In a walking toy robot, this half closes the gearbox on the right and carries the motor. Distances are in mm from the crank axis (x rearward, y up) and outward from the split. The motor is 24 (x) by 18.3 (y) across, with a 6.2 boss, two M2 holes 17 apart along x, and a shaft standing 10 from its face; it sits at (0.4, 35.7), and its shaft must reach 4 past the split. Gear shafts of 2 at (8.2, 29.4), (11.2, 19.4) and (7.4, 8.8) end 4.4, 4.4 and 6.0 out; their gears end 1.4 and 4.5 beyond the split and 3.3 out. Rods of 5 at (0, 22) and (-15.7, 25) run through both halves to legs 24.5 out and bring up to 100 N each, 41 out. A crank shaft of 3, with a collar of 6.4 that ends 12 out, carries a crank hub of 8 from 14.3 to 22 out. The robot's pelvis holds the gearbox by pockets that start at x = -20.6 and 22.1, for tenons 3 long, from y = 8 to 14 and up to 7 out. The other half has screw bosses of 5.3, which reach 1 past the split and take tapping screws of 2.6, at (-15.7, -7.2), (12, -7.2), (-15.7, 9) and (14.9, 39.9). Yearly need: 60,000.

The motor's short shaft decides the shape. To reach 4 mm past the split, the motor's face must stand 6 mm out, so above y = 16 the box is only 6 mm deep. Below that it is 14 mm deep, for the crank's parts. A 6.3 mm hole centres the motor's boss, with a clearance hole for an M2 screw on each side.

I mould it in ABS with 1.6 mm walls, so that bearings, sleeves and screw wells come in one piece. Two of the gear bearings reach across the split, because their gears end there.

The rods' sleeves start from the shallow lid and run 18.5 mm to the legs. That is this part's weak spot: each rod rests on the tips of two sleeves, one on each half, 49 mm apart. 100 N from one leg alone, 41 mm out, presses the near tip with 100 × 65.5 / 49 = 134 N. With a section modulus of 49 mm³, a plain sleeve would see 134 × 18.5 / 49 = 51 MPa at the root, over the 45 MPa or so that ABS bears. So ribs 2 mm thick, up to 14 mm out, tie each sleeve to the step at y = 16 and the two sleeves to each other. The free length is then 10.5 mm, and the stress 134 × 10.5 / 46 = 31 MPa. The bore widens inward by about 0.4 mm, so the rod also bears at the root once the sleeve gives. This needs a load test.

CAD program (CadQuery, mm):

```python
"""Gearbox right. Origin on the crank axis at the split, y up, z outward. It is drawn with x rearward and mirrored at the end, so in the result x runs forward."""

import math
import cadquery as cq

RIB_DRAFT = 0.7
PLAY = 0.2  # between mouldings that run or slip together
SCREW_HOLE = 2.9
BOSS_D, WELL_D, WELL_OUTSIDE = 5.5, 5.6, 8.2
BOSS_ENTRY, WELL_FLOOR = 1, 1.6  # each boss enters its well, which locates the halves
SEAT = BOSS_ENTRY + WELL_FLOOR
FAR = 90  # beyond any moulding
LEG_Y = 41
CRANK_DROP = 22
CRANK_HUB = 8
LINK_AT = (-15.7, 3)  # the second rod, seen from the first
HIP_D = 5  # both rods through the gearbox; the hip rod bears 90 N sideways at a foot
ROD_D = 3
SHAFT_D = 2
GEAR_SHAFT_L = 17
MODULE = 0.5
PINION_TEETH = 10
WHEEL_TEETH = [30, 32, 35, 36]  # from the motor to the crank
TRAIN_ANGLES = [141, 107, 70, 50]  # from each wheel to the pinion that drives it
GEAR_Z = [(1.4, 10), (9.8, 4.5), (6.6, -3.3)]  # each compound gear: its wheel's outer face, its pinion's end
BOX_HALF, BOX_WALL, BOX_LID, BOX_STEP, BOX_ENDS = 14, 1.6, 6, 16, (-20.5, 22)
BOX_OUTLINE = [(BOX_ENDS[0], -12), (15.6, -12), (BOX_ENDS[1], 3), (BOX_ENDS[1], 20), (19.4, 44.5), (-12, 44.5), (BOX_ENDS[0], 32)]
BOX_RADIUS = 5  # at every corner but the two at the front end
BOX_SCREWS = [(-15.7, -7.2), (12, -7.2), (-15.7, 9), (14.9, 39.9)]
SLEEVE_END = LEG_Y - 16.5
SLEEVE_RIB = 2  # thickness of the ribs that brace the sleeves on the shallow lid
BOX_TENON = (8, 14, 7, 3)  # from y, to y, half width, reach
MOTOR_BOSS = 6.2
MOTOR_SCREWS = 8.5
GEAR_SHAFT_Z = (4.1, 4.1, 2.5)
CRANK_WEB_Y = 24


def tan(degrees):
    return math.tan(math.radians(degrees))


def polar(radius, angle, about=(0, 0)):
    return about[0] + radius * math.cos(math.radians(angle)), about[1] + radius * math.sin(math.radians(angle))


def block(x0, x1, y0, y1, z0, z1, draft):
    """A block of that size at z0, narrowing toward z1 by the draft."""
    plane = cq.Plane(((x0 + x1) / 2, (y0 + y1) / 2, z0), (1, 0, 0), (0, 0, z1 - z0))
    return cq.Workplane(plane).rect(abs(x1 - x0), abs(y1 - y0)).extrude(abs(z1 - z0), taper=draft)


def post(at, d, z0, z1, draft=RIB_DRAFT):
    """A round post, d across at z0, widening toward z1 by the draft."""
    high = abs(z1 - z0)
    cone = cq.Solid.makeCone(d / 2, d / 2 + high * tan(draft), high, cq.Vector(*at, z0), cq.Vector(0, 0, z1 - z0))
    return cq.Workplane(obj=cone)


def rib(x0, x1, y0, y1, z0, z1):
    """A rib of that size at its free end z0, thickening toward its root."""
    grow = abs(z1 - z0) * tan(RIB_DRAFT)
    return block(x0 - grow, x1 + grow, y0 - grow, y1 + grow, z1, z0, RIB_DRAFT)


def bore(at, d, z0, z1):
    """A cored hole, d across at its far end z1 and wider toward its mouth z0."""
    return post(at, d, z1, z0)


def train():
    """The axes of the motor, the three compound gears and the crank shaft."""
    axes = [(0, 0)]
    for teeth, angle in zip(WHEEL_TEETH[::-1], TRAIN_ANGLES[::-1]):
        axes = [polar(MODULE * (teeth + PINION_TEETH) / 2, angle, axes[0]), *axes]
    return axes


def box_body(inset):
    """The gearbox half, shallow above the step, where the motor stands on it."""
    wire = cq.Wire.makePolygon([cq.Vector(x, y, 0) for x, y in BOX_OUTLINE], close=True)
    wire = wire.fillet2D(BOX_RADIUS, [v for v in wire.Vertices() if v.X < BOX_ENDS[1] - 0.1])
    plan = cq.Workplane("XY").newObject([wire]).toPending()
    z0 = 0
    if inset:
        plan = plan.offset2D(-inset)
        z0 = -1
    body = plan.extrude(BOX_HALF - inset - z0, taper=1).translate((0, 0, z0))
    return body.cut(block(-40, 40, BOX_STEP - inset, 60, BOX_HALF + 1, BOX_LID - inset, 2))


wall, lid = BOX_HALF - BOX_WALL / 2, BOX_LID - BOX_WALL / 2
motor, *shafts, crank = train()
rods = [(0, CRANK_DROP), (LINK_AT[0], CRANK_DROP + LINK_AT[1])]

box = box_body(0)
y0, y1, half, reach = BOX_TENON
for x, way in ((BOX_ENDS[0] + 1, -1), (BOX_ENDS[1] - 1, 1)):
    box = box.union(block(x, x + way * (reach + 1), y0, y1, 0, half, RIB_DRAFT))

room = box_body(BOX_WALL)
for at in BOX_SCREWS:
    room = room.cut(post(at, WELL_OUTSIDE, -3, FAR))
box = box.cut(room)

for at, ends, middle in zip(shafts, GEAR_Z, GEAR_SHAFT_Z):  # bearings, each up to its gear's end
    end, root = max(-z for z in ends) + PLAY, wall if at[1] < BOX_STEP else lid
    box = box.union(post(at, SHAFT_D + 2.2, end, root))
    box = box.cut(bore(at, SHAFT_D + 0.06, end - 0.1, -middle + GEAR_SHAFT_L / 2 + PLAY))

# ribs tie the sleeves to the step and to each other; the rods' bores are cut through them below
thick, middle = SLEEVE_RIB / 2, CRANK_DROP + LINK_AT[1] / 2
for x, y in rods:
    box = box.union(rib(x - thick, x + thick, BOX_STEP - BOX_WALL / 2, y, BOX_HALF, lid))
box = box.union(rib(LINK_AT[0], 0, middle - thick, middle + thick, BOX_HALF, lid))

for at in rods:  # the rods' sleeves
    box = box.union(post(at, HIP_D + 3, SLEEVE_END, lid))
    box = box.cut(post(at, HIP_D + 0.05, SLEEVE_END + 0.1, lid - 2, 0.55))

mouth, span = CRANK_WEB_Y - 2.3, -BOX_ENDS[0] - 2
gussets = (
    cq.Workplane("XZ")
    .polyline([
        (span, wall), (span, BOX_HALF + 0.5), (CRANK_HUB / 2, mouth),
        (-CRANK_HUB / 2, mouth), (-span, BOX_HALF + 0.5), (-span, wall),
    ])
    .close()
    .extrude(2, both=True)
    .intersect(rib(-span - 1, span + 1, -0.7, 0.7, mouth, wall))
)
box = box.union(post(crank, CRANK_HUB + 3.2, mouth, wall)).union(gussets)
box = box.cut(bore(crank, CRANK_HUB, mouth + 0.1, BOX_HALF))
box = box.cut(cq.Workplane("XY", origin=(*crank, BOX_HALF - 3)).circle((ROD_D + 0.1) / 2).extrude(4))

# A screw's well, its clearance hole, and under them the seat of the other half's boss.
seat, hole, well = BOSS_D / 2 + 0.05, SCREW_HOLE / 2, WELL_D / 2
screw_well = (
    cq.Workplane("XZ")
    .polyline([
        (0, -1), (seat, -1), (seat, BOSS_ENTRY), (hole, BOSS_ENTRY), (hole, SEAT), (well, SEAT),
        (well + FAR * tan(RIB_DRAFT), FAR), (0, FAR),
    ])
    .close()
    .revolve(360, (0, 0, 0), (0, 1, 0))
)
for at in BOX_SCREWS:
    box = box.cut(screw_well.translate((*at, 0)))

motor_face = cq.Workplane("XY", origin=(*motor, BOX_LID))
box = box.cut(motor_face.circle(MOTOR_BOSS / 2 + 0.05).extrude(2.5, both=True))
box = box.cut(
    cq.Workplane("XY", origin=(*motor, BOX_LID))
    .pushPoints([(-MOTOR_SCREWS, 0), (MOTOR_SCREWS, 0)])
    .circle(1.1)
    .extrude(2.5, both=True)
)

result = box.mirror("YZ")
```
